- Output shaft of a steering servo. Datum: lower end z = 0.
- Lower bearing 6 x 10 x 3 mm, z 0 to 3, on a fixed spigot; its outer ring turns with this part. A wheel passes beneath at z -0.65.
- Driver: 10 teeth, module 0.5, 20°, shift +0.4, 10.5 mm away, z 2.0 to 6.1, under a 14.2 mm wheel. Ratio 3.2:1.
- Upper bearing 6 x 10 x 3 mm from z 8.6, outer ring fixed.
- Case hole 6.1 mm up to z 13.2, sealed by an O-ring of 0.8 mm cord.
- Steering arm: 23-tooth spline, 5.95 mm, up to z 16.9; M3 screw.
- Sensor rod, D-section, 3.1 mm with flat 0.85 mm off axis, reaches z 6.6. Small beads on it are crushed in the socket and take up the play.
- Fixed stops, 5 to 8 mm from the axis, from z 6.0, allow 90° each way.
- 1.27 N m, 64 N side pull at the top. Splashes. 20,000 a year.

Gear, stop lug, spline and D-socket must keep their angles to one another, so they are one part. The lug stands on the gear's face and reaches 8.1 mm out, beyond the tooth roots, where a hob would cut it off. Metal injection moulding forms it all, and at this volume it pays for the tool. Stainless 420 resists splashes and hardens for the 159 N tooth load.

The 32 teeth are 3.6 mm wide. Below them a 12 mm hub leaves 1 mm round the sunken bearing. Its 9.99 mm seat and the 5.99 mm journal are ground after hardening.

The O-ring groove and the M3 thread are cut before that. The groove, 4.8 mm across over the 3 mm thread, is the weakest section: 1,270 / 18.4 = 69 MPa in shear at stall.

The socket's single flat lets the sensor rod in one way round only, so its angle to the lug is always right.

The part in build123d (millimetres):

```python
"""Output gear. Its lower end is z = 0; the constants ending in _Z and _TOP count from the servo's base, 24.2 below that."""

import math
from functools import cache
from build123d import *

DRAFT = 0.5
LEAD_IN = 0.3
STAGES = {
    1: (0.3, 10, 50, 0.4, 0.03),
    2: (0.3, 13, 47, 0.3, 0.03),
    3: (0.3, 14, 46, 0.3, 0.03),
    4: (0.5, 10, 32, 0.4, 0.03),
}
PRESSURE_ANGLE, ROOT_ROUND = 20, 0.35  # the root's round is so many modules high
GEAR_Z, GEAR_W, COLLAR_D, HUB_D = 26.1, 3.6, 6.5, 12
BEARING_D = 10
BEARING_W = 3
LOWER_BEARING_Z, UPPER_BEARING_Z = 24.2, 32.8
RING_T, RING_RELIEF, BEARING_PRESS = 0.5, 0.2, 0.01
JOURNAL_D, JOURNAL_TOP = 5.99, 37.5
GROOVE_D = 4.8
GROOVE_Z = 36.2
GROOVE_W = 1.1
SPLINE_TEETH, SPLINE_D, SPLINE_ROOT_D, SPLINE_TOP, SPLINE_CHAMFER = 23, 5.95, 5.25, 41.1, 0.45
ARM_SCREW_D, ARM_SCREW_PITCH = 3, 0.5
ARM_THREAD_L, ARM_DRILL_L = 5, 6.5
LUG_W, LUG_R, LUG_Z, LUG_EDGE_R = 3, 8.1, 32.5, 0.3  # the stop lug, in one with the gear
KEY_D, KEY_FLAT = 3.2, 0.9  # the D-socket for the sensor rod
KEY_L = 3.6


def tan(degrees):
    return math.tan(math.radians(degrees))


def polar(r, degrees):
    return r * math.cos(math.radians(degrees)), r * math.sin(math.radians(degrees))


def discs(d, z, places):
    with BuildSketch(Plane.XY.offset(z)) as plan:
        with Locations(*places):
            Circle(d / 2)
    return plan.sketch


def turned(points, x=0, y=0, z=0):
    """A solid of revolution about the upright axis through x, y, from (radius, height) corners."""
    with BuildPart() as body:
        with BuildSketch(Plane.XZ):
            Polygon(*points, align=None)
        revolve(axis=Axis.Z)
    return body.part.moved(Location((x, y, z)))


def seat(d, depth, x, y, z, lead=LEAD_IN):
    """A round seat with a lead-in, its mouth at z; a negative depth goes down."""
    way = math.copysign(1, depth)
    return turned([(0, 0), (d / 2 + lead * tan(30), 0), (d / 2, way * lead), (d / 2, depth), (0, depth)], x, y, z)


def d_key(grow, z):
    """The section of the D-socket, larger all round by grow."""
    with BuildSketch(Plane.XY.offset(z)) as plan:
        Circle(KEY_D / 2 + grow)
        with Locations((KEY_FLAT + grow, 0)):
            Rectangle(KEY_D, 2 * KEY_D, align=(Align.MIN, Align.CENTER), mode=Mode.SUBTRACT)
    return plan.sketch


def wheel_of(stage):
    module, _, teeth, shift, backlash = STAGES[stage]
    return module, teeth, -shift, backlash


def tip_d(gear):
    module, teeth, shift, _ = gear
    return module * (teeth + 2 + 2 * shift)


def root_d(gear):
    return tip_d(gear) - 4.5 * gear[0]


def toothed(gear, outer_d=None, inner_d=None):
    """An involute outline with one tooth on +x, between two diameters."""
    module, teeth, shift, backlash = gear
    pitch_r, angle = module * teeth / 2, math.radians(PRESSURE_ANGLE)
    base_r, outer, inner = pitch_r * math.cos(angle), (outer_d or tip_d(gear)) / 2, (inner_d or root_d(gear)) / 2

    def half(r):
        roll = math.acos(min(base_r / r, 1))
        thick = module * (math.pi / 2 + 2 * shift * math.tan(angle)) - backlash
        return math.degrees(thick / 2 / pitch_r + math.tan(angle) - angle - math.tan(roll) + roll)

    foot = inner if inner_d else inner + ROOT_ROUND * module
    radii = [foot + (outer - foot) * k / 4 for k in range(5)]
    with BuildSketch() as profile:
        with BuildLine():
            for k in range(teeth):
                at, pitch = k * 360 / teeth, 360 / teeth
                Spline(*[polar(r, at - half(r)) for r in radii])
                ThreePointArc(polar(outer, at - half(outer)), polar(outer, at), polar(outer, at + half(outer)))
                Spline(*[polar(r, at + half(r)) for r in reversed(radii)])
                ThreePointArc(polar(foot, at + half(foot)), polar(inner, at + pitch / 2), polar(foot, at + pitch - half(foot)))
        make_face()
    return profile.sketch


def spline(z0, z1):
    """The arm spline: vee teeth with a narrow land at tip and root, and the mould's draft."""
    pitch, land = 360 / SPLINE_TEETH, 1.2
    corners = [(d / 2, k * pitch + at) for k in range(SPLINE_TEETH)
               for d, at in ((SPLINE_D, -land), (SPLINE_D, land), (SPLINE_ROOT_D, pitch / 2 - land), (SPLINE_ROOT_D, pitch / 2 + land))]
    with BuildPart() as teeth:
        for z in (z0, z1):
            with BuildSketch(Plane.XY.offset(z)):
                Polygon(*[polar(r * (1 - (z - z0) * tan(2 * DRAFT) / SPLINE_D * 2), at) for r, at in corners], align=None)
        loft(ruled=True)
    return teeth.part


def output_body(stock=0):
    """Hub, gear, stop lug, shaft and spline, with the lower bearing's seat and the sensor rod's socket; z = 0 is the hub's face. stock: left on both bearing seats."""
    teeth, face, lug, collar, neck, top = (z - LOWER_BEARING_Z for z in (GEAR_Z, GEAR_Z + GEAR_W, LUG_Z, UPPER_BEARING_Z, JOURNAL_TOP, SPLINE_TOP))
    journal, floor = JOURNAL_D / 2 + stock, BEARING_W + RING_RELIEF
    with BuildPart() as body:
        add(spline(neck, top))
        r = SPLINE_D / 2 - SPLINE_CHAMFER
        add(turned([(r, top), (r + 1, top - 1), (r + 1, top)]), mode=Mode.SUBTRACT)
        extrude(discs(2 * journal, collar, [(0, 0)]), amount=neck - collar, taper=DRAFT if stock else 0)
        # hub, teeth, collar and lug
        extrude(discs(HUB_D, 0, [(0, 0)]), amount=teeth, taper=-DRAFT)
        extrude(Plane.XY.offset(teeth) * toothed(wheel_of(4)), amount=GEAR_W)
        extrude(discs(COLLAR_D, collar, [(0, 0)]), amount=face - collar, taper=-DRAFT)
        with BuildSketch(Plane.XY.offset(face)) as plan:
            Circle(LUG_R)
            Rectangle(2 * LUG_R, LUG_W, align=(Align.MIN, Align.CENTER), mode=Mode.INTERSECT)
            fillet(plan.vertices().filter_by(lambda v: v.X > 1 and abs(v.Y) > 1), LUG_EDGE_R)
        extrude(amount=lug - face)
        # lower bearing's seat, and the socket, which takes the sensor rod one way round only
        add(seat(BEARING_D - BEARING_PRESS - 2 * stock, BEARING_W, 0, 0, 0, LEAD_IN + stock / tan(30)), mode=Mode.SUBTRACT)
        extrude(discs(BEARING_D - 2 * RING_T - RING_RELIEF, BEARING_W, [(0, 0)]), amount=RING_RELIEF, mode=Mode.SUBTRACT)
        loft([d_key(LEAD_IN * tan(30), floor), d_key(0, floor + LEAD_IN), d_key(0, floor + KEY_L)], ruled=True, mode=Mode.SUBTRACT)
    return body.part


@cache
def make_output_gear():
    groove, top = GROOVE_Z - LOWER_BEARING_Z, SPLINE_TOP - LOWER_BEARING_Z
    tap, core = ARM_SCREW_D / 2, (ARM_SCREW_D - ARM_SCREW_PITCH) / 2
    with BuildPart() as gear:
        add(output_body())
        # O-ring groove
        add(turned([(GROOVE_D / 2, groove), (JOURNAL_D, groove), (JOURNAL_D, groove + GROOVE_W), (GROOVE_D / 2, groove + GROOVE_W)]), mode=Mode.SUBTRACT)
        # arm screw, M3
        add(turned([(0, top), (tap + 0.15, top), (tap, top - 0.15), (tap, top - ARM_THREAD_L), (core, top - ARM_THREAD_L), (core, top - ARM_DRILL_L),
                    (0, top - ARM_DRILL_L - core * tan(20))]), mode=Mode.SUBTRACT)
    return gear.part


result = make_output_gear()
```
